- Guides shielding gas round the wire at the tip of a 350 A robot welding torch.
- Datum: the shoulder that the nozzle seats on, z toward the weld.
- Seat: an insulated holder, 25 mm across, with a male M22 × 1 thread from z = 0 to 12.
- Inside: a gas diffuser 12 mm across, with four 2 mm outlets at z = 15, and a contact tip 8 mm across that ends at z = 48. The tip should stand out by about 2 mm.
- Gas: 15 l/min, which should leave slowly and evenly.
- The mouth must get into corners: 22 mm across at most.
- Radiant heat and spatter; unscrewed by hand for cleaning.
- 400 a year with new robots, and spares.

Heat comes in at the mouth and has to spread before the edge burns, so the nozzle is copper. I turn it from 25 mm tube: first the threaded socket, then the cone from the other end.

It is 46 mm long, so the contact tip stands out by 2 mm. The thread is 14 mm deep for a 12 mm holder, which lets the nozzle seat on its shoulder. Beyond it the bore stays 20.9 mm wide past the gas outlets, giving the four jets room to merge. Between z = 24 and 34 it narrows to 16 mm. That leaves a 4 mm gap round the tip, and gas at 250 cm³/s through 151 mm² flows at only 1.7 m/s.

Outside, the last 18 mm taper to 19 mm for corners. The wall is 1.5 mm at the mouth and grows to about 3.5 mm behind it, where the copper soaks up the heat.

CAD program (FreeCAD, mm):

```python
"""Gas nozzle."""

import FreeCAD as App
import Part
from FreeCAD import Vector

FINE_PITCH = 1


def section(points):
    """Half the section of a round piece about the Z axis: corners (r, z)."""
    corners = [Vector(r, 0, z) for r, z in points]
    return Part.Face(Part.makePolygon(corners + corners[:1]))


NOZZLE_M = 22
NOZZLE_CORE = 20.9
NOZZLE_THREAD = 12
NOZZLE_D, NOZZLE_TIP_D, NOZZLE_BORE, NOZZLE_L, NOZZLE_CONE = 25, 19, 16, 46, 18
NOZZLE_THROAT = (24, 34)  # where the bore narrows
NOZZLE_TAPPED = NOZZLE_THREAD + 2 * FINE_PITCH
NOZZLE_SECTION = [(NOZZLE_M / 2, 0), (NOZZLE_D / 2, 0), (NOZZLE_D / 2, NOZZLE_L - NOZZLE_CONE), (NOZZLE_TIP_D / 2, NOZZLE_L), (NOZZLE_BORE / 2, NOZZLE_L), (NOZZLE_BORE / 2, NOZZLE_THROAT[1]),
                  (NOZZLE_CORE / 2, NOZZLE_THROAT[0]), (NOZZLE_CORE / 2, NOZZLE_TAPPED), (NOZZLE_M / 2, NOZZLE_TAPPED)]

nozzle = section(NOZZLE_SECTION).revolve(Vector(0, 0, 0), Vector(0, 0, 1), 360)

result = nozzle
Part.show(result)
```
